- Job: the side wall of a washable ring-shaped mop pad. It holds the pad on a floor robot and carries its fringe.
- Heights are from the floor, radii from the robot's centre.
- It goes over a rigid flange of radius 114 mm, whose top edge is at 12 mm.
- Inside the flange stands a round wall of radius 105 mm, up to 24 mm. An elastic cord 2.5 mm thick, sewn to the sleeve's upper edge, grips this wall at about 22 mm.
- Its lower edge is sewn to the pad's sole, 228 mm across and 2 mm thick, lying on the floor.
- A fringe tape is sewn round its outside.
- The owner pulls it off and on by hand, and washes it.
- It works damp.
- 200,000 a year.

The sleeve has to pass a 228 mm flange and then close in above it, so I make it of stretch knit, 1 mm thick. It is heat-set over a form and trimmed at both edges, which gives the fringe a steady shape to be sewn to.

The wall stands straight at a radius of 114 mm, close on the flange, from 1 mm above the floor. That puts its hem beside the 2 mm sole, where the seam goes. From a rounded shoulder at 13 mm, just over the flange's top edge, it slopes inward at 45 degrees to a radius of 106 mm at 21 mm high. This hooks it behind the flange and brings its edge to the elastic.

The neck is 212 mm across inside. To come off it must stretch to 228 mm, or 7.5%, which a knit does easily by hand.

The model, in CadQuery:

```python
"""Pad sleeve."""

import math
import cadquery as cq

CLOTH_T = 1
PAD_HEM_Z = 1
PAD_SHOULDER_Z = 13
PAD_NECK_R = 106
PAD_NECK_Z = 21
FLANGE_R = 114


def outline(*corners):
    """A sketch through corners (u, v), or (u, v, radius) where they are rounded; in XZ it is a half section to revolve."""
    points = [corner[:2] for corner in corners]
    sketch = cq.Sketch().polygon(points + points[:1])
    for u, v, radius in (corner for corner in corners if len(corner) == 3):
        sketch = sketch.reset().vertices(cq.selectors.NearestToPointSelector((u, v, 0))).fillet(radius)
    return sketch.reset()


def cloth_line(out):
    """Hem, rounded shoulder and neck of the pad's edge, so far out from the flange."""
    slope = math.atan2(PAD_NECK_Z - PAD_SHOULDER_Z, FLANGE_R - PAD_NECK_R)
    shoulder_z = PAD_SHOULDER_Z + out * math.tan(math.pi / 4 - slope / 2)
    return [(FLANGE_R + out, PAD_HEM_Z), (FLANGE_R + out, shoulder_z, 3 + out), (PAD_NECK_R + out / math.sin(slope), PAD_NECK_Z)]


# stretch knit under the fringe
sleeve = (
    cq.Workplane("XZ")
    .placeSketch(outline(*cloth_line(0), *reversed(cloth_line(CLOTH_T))))
    .revolve(360, (0, 0, 0), (0, 1, 0))
)

result = sleeve
```
